- Holds and insulates the charging contacts in a robot's tail: 25.6 V, 20 A, outdoors.
- Datum: the middle contact's centre.
- Contacts: three copper strips, 110 x 12 x 3 mm, lying level, one above the other at 18 mm pitch. Each has two M5 studs behind it, 80 mm apart, with 10 mm washers. A dock's sprung fingers press on them.
- Front: a plastic cover, 5 mm thick, whose inner face stands 15.85 mm in front of the tail plate. Its window is 124 x 58 mm, and the strips must stay below its outer face.
- Rear: a metal tail plate, 5 mm thick, with a window of 103 x 53 mm and four M4 threads at ±71 across and ±34 up.
- The studs' nuts sit inside the robot and must not touch the plate.
- 100 a year.

The part must insulate, take the fingers' push and keep its shape if a poor contact gets hot. Phenolic laminate does all three and doesn't melt. For 100 a year it is milled from plate, the contacts' side first.

The body is 160 x 86 mm and 15.85 thick, so it fills the space between tail plate and cover. Four screws clamp the stack through 4.5 mm holes.

Three grooves, 2 mm deep and 0.6 larger than the strips, keep them from turning. The strips stand 1 mm proud of the block, still 4 mm below the cover's face. Between the grooves 5.4 mm of laminate remains.

At the back a boss of 102 x 52 mm passes through the plate's window and ends 1 mm beyond the plate. The nuts therefore tighten on laminate, and their washers stay 3.5 mm inside the window's metal edge. The studs pass in 5.5 mm holes.

CAD program (build123d, mm):

```python
"""Contact block. x runs across, y up and z out toward the dock.
The origin lies on the tail plate's outer face, 15.35 mm behind the middle contact's centre."""

from build123d import *

SIDES = (-1, 1)  # left and right, or down and up, seen from the dock
CLEAR = {3: 3.4, 4: 4.5, 5: 5.5, 6: 6.6, 8: 9}  # ISO 273 medium clearance holes
COVER_X = -492
DOCK_Z = 296
DOCK_BLOCK = (160, 86)
DOCK_BOSS = (102, 52, 6)
DOCK_SCREWS = [(s * 71, DOCK_Z + k * 34) for s in SIDES for k in SIDES]
STRIP_SIZE, STRIP_PITCH, STRIP_BOLT, STRIP_SINK, STUD = (110, 12, 3), 18, 40, 2, (5, 35)
SIDE_T = 5
CASTER_X = -415
BEAM_W = 104
BUSH_FLANGE = 2
PIVOT_SHIM, PIVOT_PLAY = (16.1, 22, 2), 0.15  # shim rings and play on the pivot of the robot's caster beam; the tail plate's place is reckoned from them
CHEEK_X, TAIL_PLATE_X = (CASTER_X + s * (BEAM_W / 2 + BUSH_FLANGE + PIVOT_SHIM[2] + PIVOT_PLAY) for s in (1, -1))
ADD = Mode.ADD
CUT = Mode.SUBTRACT
Z = Vector(0, 0, 1)


def on(at, way=Z, across=None):
    """A place at a point, with its z along way."""
    return Plane(origin=at, z_dir=way, x_dir=across).location


def rods(spots, way, d, length, mode=ADD):
    with Locations(*[on(at, way) for at in spots]):
        Cylinder(d / 2, length, align=(Align.CENTER, Align.CENTER, Align.MIN), mode=mode)


def holes(spots, way, d, depth):
    rods(spots, way, d, depth, CUT)


def pad(length, width, r, at=(0, 0)):
    with BuildSketch() as sketch:
        with Locations(at):
            RectangleRounded(length, width, r)
    return sketch.sketch


def raise_from(plane, sketch, amount, mode=ADD, both=False):
    extrude(plane * sketch, amount=amount, dir=plane.z_dir, both=both, mode=mode)


depth = TAIL_PLATE_X - SIDE_T - COVER_X
with BuildPart() as insulator:
    raise_from(Plane.XY, pad(*DOCK_BLOCK, 6), depth)
    raise_from(Plane.XY, pad(*DOCK_BOSS[:2], 5), -DOCK_BOSS[2])
    for k in (-1, 0, 1):
        raise_from(Plane.XY.offset(depth), pad(STRIP_SIZE[0] + 0.6, STRIP_SIZE[1] + 0.6, 3.5, (0, k * STRIP_PITCH)), -STRIP_SINK, CUT)
        holes([(s * STRIP_BOLT, k * STRIP_PITCH, depth) for s in SIDES], -Z, CLEAR[STUD[0]], depth + DOCK_BOSS[2])
    holes([(y, z - DOCK_Z, 0) for y, z in DOCK_SCREWS], Z, CLEAR[4], depth)

result = insulator.part
```
